Design the white band across the top of an animatronic woman's forehead, running down both temples. It should look laid over the face, with no screws in view. The head's skin is given.

Dimensions are in mm from the neck pivot. The brows end below the band along a seam at height 122 in the middle, 114 at 50 to each side and 105 at 76. They begin 29 from the middle; the insert between them is 39 wide at the top and ends at height 118. At the temples the brow seam falls from 72 forward, height 110, to 58 forward, height 78. Behind, the skull begins about 0.9 clear of a line from 75 forward, height 131, to 44 forward, height 84.

A face frame, 3 thick, has its front 64 forward. It has holes at 12 left and right, height 125, for 2.2 × 9.5 tapping screws from behind. People see it from half a metre. Three per year.

At half a metre the surface and the seams decide. Printed resin gives a finer face than sintered nylon and sands well for white paint, and no mould is needed for three a year.

The wall is 2.6 mm: 2 mm under the skin and 0.6 mm above it. That small step makes it read as a band laid over the brows. Along the brows the edge stays half a seam back from the line. The brows do the same, but their top edge is also set 0.4 mm outward, where the line falls, so the gap is 0.6 to 0.7 mm across the forehead; at the temples it is about 1 mm. Over the insert it opens to 4.4 mm in the middle: there the edge hangs free above a dark slot and shows its thickness, so it must be sanded and painted too. At the back the edge lies on the line, and the skull leaves the gap of about 0.9 mm.

Two 6 mm bosses run back to the frame. A 9.5 mm screw passes 3 mm of frame and has 6.5 mm left, in a pilot 7.5 mm deep, so nothing reaches the front.

The temple ends have no screws of their own and rely on the stiffness of the curved wall, so they need care in handling. Four 2 mm holes pierce the band, two on each side.

CAD program (CadQuery, mm):

```python
"""Forehead band."""

import math
import cadquery as cq

HEAD_ROWS = [
    (-41, 9, -85, -76, -66, 2.0, 2.0),
    (-38, 18, -92, -72, -50, 2.1, 2.0),
    (-30, 28, -96, -66, -10, 2.2, 2.0),
    (-16, 39, -96, -60, 50, 2.2, 2.1),
    (0, 51, -95, -52, 79, 2.2, 2.3),
    (20, 61, -93, -46, 87, 2.4, 2.4),
    (42, 67, -93, -44, 89, 2.7, 2.4),
    (62, 68, -94, -42, 88, 2.8, 2.4),
    (82, 69, -96, -40, 84, 2.6, 2.4),
    (102, 69, -94, -40, 76, 2.7, 2.4),
    (118, 67, -91, -38, 62, 2.7, 2.3),
    (129, 56, -85, -34, 42, 2.5, 2.2),
    (136, 34, -68, -30, 14, 2.2, 2.1),
    (138, 10, -42, -30, -18, 2.0, 2.0),
]
NOSE_ROWS = [(4, 0, 9), (9, 1, 9), (14, 6, 9), (19, 12, 9), (24, 14, 9), (32, 11, 8), (44, 5, 7), (56, 1, 7), (70, 0, 8)]  # z, height, half width
LIP_ROWS = [(-27, 0), (-21, -1), (-16, 0.5), (-12, 3), (-8, 2.5), (-5, 1), (-2, 2.5), (1, 3), (5, 1.5), (12, 0)]  # z, height
MOUTH_Z, MOUTH_HALF = -5, 23
FACE_SWELLS = [  # x, z, half width, half height, how far it stands out, slant in degrees
    (12, 19, 6, 6, 6, 0),  # wing of the nose
    (21, 60, 11, 10, -6, 10),  # hollow beside the bridge
    (42, 61, 17, 9, -3, 15),  # eye socket
    (33, 56, 13, 8, 3, 10),  # lids
    (36, 76, 22, 8, 2, 8),  # brow
    (40, 35, 18, 13, 3, 20),  # cheekbone
    (40, 2, 13, 16, -1, 0),  # hollow of the cheek
    (24, -5, 5, 5, -1, 0),  # corner of the mouth
    (0, -29, 15, 8, 1, 0),  # chin
]
FACE_WALL, SEAM, BAND_PROUD = 2, 0.8, 0.6
MASK_EDGE = -43  # y where the white face ends
BAND_SEAM = [(0, 122), (29, 118), (50, 114), (62, 110)]
TEMPLE_SEAM = [(-58, 78), (-66, 100), (-72, 110)]
SKULL_SEAM = [(-44, 84), (-55, 105), (-63, 120), (-75, 131)]
BAND_HOLES = [(22, 126), (63, 112)]
FACE_BOSSES = [(12, 125)]
FRAME_Y = -64
PILOT = 1.8  # for thread-forming screws


def sin(angle):
    return math.sin(math.radians(angle))


def cos(angle):
    return math.cos(math.radians(angle))


def both(points):
    """Points of the left side and their twins on the right."""
    return [(s * x, z) for x, z in points for s in (1, -1)]


def shifted(curve, du=0, dv=0):
    return [(u + du, v + dv) for u, v in curve]


def across(curve):
    """A curve that starts on the centre line, carried on to the right."""
    return [(-u, v) for u, v in curve[:0:-1]] + curve


def smooth(knots, rows):
    """A natural cubic spline through rows of numbers; it gives the row at any place between the knots."""
    steps = [b - a for a, b in zip(knots, knots[1:])]
    bends = [[0.0] * len(rows[0]) for _ in rows]
    for _ in range(30):
        for k in range(1, len(rows) - 1):
            g, h = steps[k - 1], steps[k]
            bends[k] = [(6 * ((c - b) / h - (b - a) / g) - g * p - h * q) / (2 * (g + h)) for a, b, c, p, q in zip(*rows[k - 1:k + 2], bends[k - 1], bends[k + 1])]

    def row(s):
        k = min(max(sum(knot <= s for knot in knots) - 1, 0), len(steps) - 1)
        t = min(max((s - knots[k]) / steps[k], 0), 1)
        u = 1 - t
        return [u * a + t * b + ((u ** 3 - u) * p + (t ** 3 - t) * q) * steps[k] ** 2 / 6 for a, b, p, q in zip(rows[k], rows[k + 1], bends[k], bends[k + 1])]
    return row


def run(rows):
    """Each row's distance from the first, along the skin."""
    distances = [0]
    for a, b in zip(rows, rows[1:]):
        distances.append(distances[-1] + math.hypot(b[0] - a[0], b[1] - a[1], b[2] - a[2]))
    return distances


HEAD = smooth(run(HEAD_ROWS), HEAD_ROWS)
HEAD_LENGTH = run(HEAD_ROWS)[-1]
NOSE, LIPS = (smooth([r[0] for r in rows], [r[1:] for r in rows]) for rows in (NOSE_ROWS, LIP_ROWS))


def on_section(row, angle):
    """The point of a row's section at this angle from the front."""
    z, half, front, widest, back, full_front, full_back = row
    depth, n = (widest - front, full_front) if cos(angle) > 0 else (back - widest, full_back)
    r = (abs(sin(angle)) ** n + abs(cos(angle)) ** n) ** (-1 / n)
    return half * r * sin(angle), widest - depth * r * cos(angle), z


def fade(t):
    """0 below 0, 1 above 1, and a soft step between."""
    t = min(max(t, 0), 1)
    return t ** 3 * (10 - 15 * t + 6 * t * t)


def head_point(angle, s):
    x, y, z = on_section(HEAD(s), angle)
    height, half = NOSE(z)
    out = height * math.exp(-abs(x / half) ** 2.2 / 1.4)
    for cx, cz, wide, high, swell, slant in FACE_SWELLS:
        for dx in (x - cx, -x - cx):
            out += swell * math.exp(-((dx * cos(slant) + (z - cz) * sin(slant)) / wide) ** 2 - (((z - cz) * cos(slant) - dx * sin(slant)) / high) ** 2)
    taper = math.exp(-(x / MOUTH_HALF) ** 2)  # the lips thin toward the corners
    out += LIPS(MOUTH_Z + (z - MOUTH_Z) / (0.35 + 0.65 * taper))[0] * math.exp(-abs(x / (MOUTH_HALF - 4)) ** 3)
    return cq.Vector(x, y - out * fade(cos(angle) * 2.5), z)


def solve(rising, value, low, high):
    for _ in range(30):
        middle = (low + high) / 2
        low, high = (middle, high) if rising(middle) < value else (low, middle)
    return low


def level(z):
    return solve(lambda s: HEAD(s)[0], z, 0, HEAD_LENGTH)


def normal(angle, s):
    """Points out of the skin; it is taken over a few millimetres, so that an inner face doesn't fold under fine relief."""
    around = head_point(angle + 2, s) - head_point(angle - 2, s)
    upward = head_point(angle, min(s + 3, HEAD_LENGTH)) - head_point(angle, max(s - 3, 0))
    return around.cross(upward).normalized()


def tangent(x, z):
    """The plane that touches the front of the skin at this x and z."""
    s = level(z)
    angle = solve(lambda a: head_point(a, s).x, x, -80, 80)
    return cq.Plane(origin=head_point(angle, s), normal=normal(angle, s))


def wall(angles, heights, depths, step):
    """A stretch of skin as a solid, between two depths under it; step is (degrees, mm) between its sections' points."""
    low, high = (level(z) for z in heights)
    columns, rows = round((angles[1] - angles[0]) / step[0]), round((high - low) / step[1])
    grid = [[(angles[0] + (angles[1] - angles[0]) * i / columns, low + (high - low) * k / rows) for i in range(columns + 1)] for k in range(rows + 1)]
    grid = [[(head_point(*p), normal(*p)) for p in line] for line in grid]
    outer, inner = (cq.Face.makeSplineApprox([[p - n * depth for p, n in line] for line in grid], tol=0.08, minDeg=3) for depth in depths)
    sides = [cq.Face.makeRuledSurface(a, b) for a, b in zip(outer.Edges(), inner.Edges())]
    return cq.Solid.makeSolid(cq.Shell.makeShell([outer, inner, *sides])).fix()


def boss(x, z, end, d):
    """A boss from the middle of the wall to the coordinate end along y."""
    outside = cq.Workplane(tangent(x, z)).workplane(offset=-FACE_WALL / 2).circle(50).extrude(50)
    return cq.Workplane("XZ", origin=(0, end, 0)).moveTo(x, z).circle(d / 2).extrude(40).cut(outside)


gap = SEAM / 2
seam, temple = across(shifted(BAND_SEAM, 0, gap)), shifted(TEMPLE_SEAM, gap, gap)

side = (
    cq.Workplane("YZ", origin=(-90, 0, 0))
    .moveTo(-120, 108)
    .lineTo(-76, 108)
    .lineTo(*temple[-1])
    .spline(temple[-2::-1], includeCurrent=True)
    .lineTo(MASK_EDGE, temple[0][1])
    .lineTo(*SKULL_SEAM[0])
    .spline(SKULL_SEAM[1:], includeCurrent=True)
    .lineTo(SKULL_SEAM[-1][0], 140)
    .lineTo(-120, 140)
    .close()
    .extrude(180)
)

seam_end = temple[-1][0] + 1
below_seam = (
    cq.Workplane("XZ", origin=(0, seam_end, 0))
    .moveTo(*seam[0])
    .spline(seam[1:], includeCurrent=True)
    .lineTo(seam[-1][0] + 3, 104)
    .lineTo(seam[0][0] - 3, 104)
    .close()
    .extrude(seam_end + 130)
)

band = cq.Workplane(obj=wall((-96, 96), (72, 135), (-BAND_PROUD, FACE_WALL), (3, 3)))
band = band.intersect(side).cut(below_seam)
band = band.cut(cq.Workplane("XZ", origin=(0, -55, 0)).pushPoints(both(BAND_HOLES)).circle(1).extrude(50))

for x, z in both(FACE_BOSSES):
    band = band.union(boss(x, z, FRAME_Y, 6))
band = band.cut(cq.Workplane("XZ", origin=(0, FRAME_Y, 0)).pushPoints(both(FACE_BOSSES)).circle(PILOT / 2).extrude(7.5))

result = band
```
